Between a robot's roll reducer and its forearm sits one piece, which turns with both. Datum: the reducer's output face, z = 0, with z toward the forearm.

Requirements:
- Reducer carrier: 152 mm pilot, which ends at z = 0; threads M10 on a 124 circle at every 30°, except a dowel of 8 at 180° and a grease inlet at 0°, sealed by an O-ring in the carrier
- The dowel's radius varies by ±0.08 mm
- The fixed reducer case ends at z = −11
- A cable sleeve's flange, 64 across and 5 thick, lies on the carrier
- Forearm: face at z = 32, 200 across, bore 90, twelve clear holes for M8 on 174 from 15°, dowel of 8 at radius 87 and 180°
- Grease is pumped in from outside
- A gauge with two pins finds the roll's zero: one pin enters a hole of 4 in the rim at 90° and z = 11, the other the fixed elbow housing at radius 112 and z = −26
- Peak loads: 950 N m of roll, 3300 N m of tilt
- Light, as it hangs far out on the arm
- 300 a year

The adapter has to centre on two neighbours, so it is a turned part: 6061-T6, bored 152 to slip over the carrier and with a 90 pilot, 8 high, for the forearm. Drilling and the slot follow on the mill.

Ten M10 hold it to the carrier. At 38 kN each they grip 10 × 38 × 0.15 × 0.062 = 3.5 kN m, against 950 N m. Two of the twelve places hold no screw, so tilt adds most beside those gaps: 3300 / 0.062 × √((0.866 / 4)² + (0.5 / 6)²) = 12.3 kN, well under the preload. The heads sink into counterbores 20 across and 14 deep, wide enough for washers of 18 that keep the pressure on the aluminium near 240 MPa.

The carrier's dowel enters a slot 8.04 wide that points at the axis, so its scatter cannot fight the pilot. The 70 bore clears the sleeve's flange. Grease enters through a thread in the rim and a cross-drilling that opens over the inlet. The skirt stops at z = −9, 2 mm short of the fixed case.

CAD program (CadQuery, mm):

```python
"""Roll adapter."""

import math
import cadquery as cq

LEAD = 0.6  # lead-in chamfer of seats
FIT = 0.04  # clearance of a pilot, taken off the shaft
DOWEL_FLOAT = 2  # how far a carrier's dowel may lie in or out along its slot
DRILL_POINT, JIG_POINT = math.tan(math.radians(20)), math.tan(math.radians(31))
PITCH = {3: 0.5, 4: 0.7, 5: 0.8, 6: 1, 8: 1.25, 10: 1.5, 12: 1.75, 16: 2, 20: 2.5}
TAP_DRILL = {3: 2.5, 4: 3.3, 5: 4.2, 6: 5, 8: 6.8, 10: 8.5, 12: 10.2, 16: 14}
CLEAR = {3: 3.4, 4: 4.5, 5: 5.5, 6: 6.6, 8: 9, 10: 11, 12: 13.5, 16: 17.5, 20: 22}


def polar(radius, degrees):
    return radius * math.cos(math.radians(degrees)), radius * math.sin(math.radians(degrees))


def circle_of(pcd, count, first=0.0):
    return [polar(pcd / 2, first + 360 * k / count) for k in range(count)]


# The roll reducer, a hollow cycloidal one of size 100: its output face above the flange's start, and the carrier
ROLL_GEAR_OUT, ROLL_GEAR_CARRIER = 49, 152
ROLL_GEAR_OUT_PCD, ROLL_GEAR_OUT_COUNT, ROLL_GEAR_OUT_SCREW, ROLL_GEAR_DOWEL = 124, 12, 10, 8
PLUG_M, PLUG_PITCH, PLUG_LENGTH, FILL_WAY = 10, 1, 8, 6  # grease ports M10 x 1, which also take a nipple, and the way behind them


def output_spots(pcd, count):
    """A dowel takes the place at -x. The one at +x is taken by the roll reducer's grease inlet."""
    return [s for k, s in enumerate(circle_of(pcd, count)) if k not in (0, count // 2)]


ROLL_SEAT_X = 285
ADAPTER_R, ADAPTER_X, ADAPTER_PILOT = 100, (325, 366), (90, 8)  # x from the elbow
NECK_SPOTS = circle_of(174, 12, 15)


def turned(profile):
    """What an outline of (radius, z) sweeps about Z."""
    return cq.Workplane("XZ").polyline(profile).close().revolve(360, (0, 0, 0), (0, 1, 0))


def drill(workplane, spots, profile):
    """The tools for like holes; the profile of (radius, z) runs from the mouth to the point."""
    tool = turned([(0, 2), (profile[0][0], 2), *profile]).val()
    return workplane.pushPoints(spots).eachpoint(lambda loc: tool.moved(loc), True)


def tapped(d, depth, pitch, tap_drill):
    """The profile of a blind thread and its core hole."""
    core, floor = tap_drill / 2, -depth - 3 * pitch
    return [(d / 2, -depth), (core, -depth), (core, floor), (0, floor - core * DRILL_POINT)]


def reamed(d, depth):
    """The profile of a dowel's hole."""
    r = d / 2
    return [(r, -depth), (r - 0.1, -depth), (r - 0.1, -depth - 1), (0, -depth - 1 - (r - 0.1) * DRILL_POINT)]


def blind(d, depth, point=DRILL_POINT):
    """The profile of a plain hole with a drill's point."""
    return [(d / 2, -depth), (0, -depth - d / 2 * point)]


def staircase(start, steps, way, end_lead=0.5):
    """An outline of (radius, z) through steps of (diameter, end), with its outside corners broken; way is 1 on a shaft and -1 in a bore."""
    points = [(steps[0][0] / 2 - way * end_lead, start), (steps[0][0] / 2, start + end_lead)]
    for (d, z), (after, _) in zip(steps, steps[1:]):
        r, r2 = d / 2, after / 2
        points += [(r, z), (r2 - way * 0.5, z), (r2, z + 0.5)] if (r2 - r) * way > 0 else [(r, z - 0.5), (r - way * 0.5, z), (r2, z)]
    d, z = steps[-1]
    return points + [(d / 2, z - end_lead), (d / 2 - way * end_lead, z)]


ADAPTER_T = ADAPTER_X[1] - ROLL_SEAT_X - ROLL_GEAR_OUT  # z = 0 lies on the reducer's output
ADAPTER_BACK = ADAPTER_X[0] - ROLL_SEAT_X - ROLL_GEAR_OUT
ADAPTER_OUTSIDE = staircase(ADAPTER_BACK, [(2 * ADAPTER_R, ADAPTER_T), (ADAPTER_PILOT[0] - FIT, ADAPTER_T + ADAPTER_PILOT[1])], 1, 1)
ADAPTER_INSIDE = staircase(ADAPTER_BACK, [(ROLL_GEAR_CARRIER, 0), (70, ADAPTER_T + ADAPTER_PILOT[1])], -1, LEAD)
INLET_R = ROLL_GEAR_OUT_PCD / 2
INLET_Z = 12

top = cq.Workplane("XY", origin=(0, 0, ADAPTER_T))
side = cq.Workplane("YZ", origin=(ADAPTER_R, 0, INLET_Z))
back = cq.Workplane(cq.Plane((0, 0, 0), (1, 0, 0), (0, 0, -1)))

adapter = turned(ADAPTER_OUTSIDE + ADAPTER_INSIDE[::-1])

# The dowel's slot points at the axis: the carrier's pilot alone centres the joint, and the slot's flanks clock it.
slot_width = ROLL_GEAR_DOWEL + FIT
adapter = adapter.cut(
    cq.Workplane("XY")
    .center(-ROLL_GEAR_OUT_PCD / 2, 0)
    .slot2D(2 * DOWEL_FLOAT + slot_width, slot_width)
    .extrude(ROLL_GEAR_DOWEL + 2)
)

# Output bolts, sunk for screws with captive washers
adapter = (
    adapter.copyWorkplane(top)
    .pushPoints(output_spots(ROLL_GEAR_OUT_PCD, ROLL_GEAR_OUT_COUNT))
    .cboreHole(CLEAR[ROLL_GEAR_OUT_SCREW], 20, 14)
)

# The neck's threads and dowel
adapter = adapter.cut(drill(top, NECK_SPOTS, tapped(8, 21, PITCH[8], TAP_DRILL[8])))
adapter = adapter.cut(drill(top, [(-87, 0)], reamed(ROLL_GEAR_DOWEL, 9)))

# One of the two gauge holes at each axis; a gauge with two pins drops into them at the axis's zero.
gauge = cq.Workplane("ZX", origin=(0, ADAPTER_R, ADAPTER_T - 21))
adapter = adapter.cut(drill(gauge, [(0, 0)], blind(4, 7, JIG_POINT)))

# A grease plug's thread, the way behind it and the inlet to the reducer
way_depth = ADAPTER_R - INLET_R - 1 + 2
adapter = adapter.cut(drill(side, [(0, 0)], tapped(PLUG_M, PLUG_LENGTH + 4, PLUG_PITCH, PLUG_M - PLUG_PITCH)))
adapter = adapter.cut(drill(side, [(0, 0)], [(FILL_WAY / 2, -way_depth), (0, -way_depth)]))
adapter = adapter.cut(drill(back, [(INLET_R, 0)], blind(8, INLET_Z + 4)))

result = adapter
```
